The play between a pinion and a 20° face gear in a robot's wrist depends on how far the gear's bearing sits from the gear case, and machined sizes vary too much to leave that to chance. The bearing's inner ring, 50 mm in bore and about 65 mm across its face, slides over a 50 mm stub and is clamped with 48 kN toward a shoulder that is flat out to about 62 mm; the nominal gap to fill there is 0.5 mm, to be set in steps of 0.01 mm. It lies in grease, and 1,500 wrists are built a year.

A flat ring of chosen thickness between shoulder and bearing sets the mesh without machining at assembly. With 20° flanks, a 0.01 mm step changes the play by 2 × 0.01 × tan 20° = 0.007 mm, which is fine enough.

Rolled stainless shim stock, bought in several thicknesses around 0.5 mm, gives the thickness, so nothing has to be ground. Such stock varies by 0.01 mm or more each way, as much as a whole step, so each finished ring is measured with a micrometer and sorted into its 0.01 mm step. The laser cuts only the outline, and tumbling takes off the burrs, which would otherwise hold the bearing off its seat.

The bore is 50.3 mm, so the ring drops over the stub. The outside is 58 mm, which stays on the flat of the shoulder and well within the bearing's inner ring, so it can't touch the part that turns. Its 655 mm² carry the 48 kN at 73 MPa. The nominal ring is 0.5 mm thick, and the fitter picks the one that suits.

The model, in FreeCAD:

```python
"""J5 shim."""

import FreeCAD as App
import Part
from FreeCAD import Vector

SHIM = 0.5  # each face gear's shim is picked at assembly, in steps of 0.01, to set its mesh; drawn at nominal thickness
J5_BEARING = (50, 80, 13)

disc = Part.makeCylinder(58 / 2, SHIM)
hole = Part.makeCylinder((J5_BEARING[0] + 0.3) / 2, SHIM + 2, Vector(0, 0, -1))

result = disc.cut(hole)
Part.show(result)
```
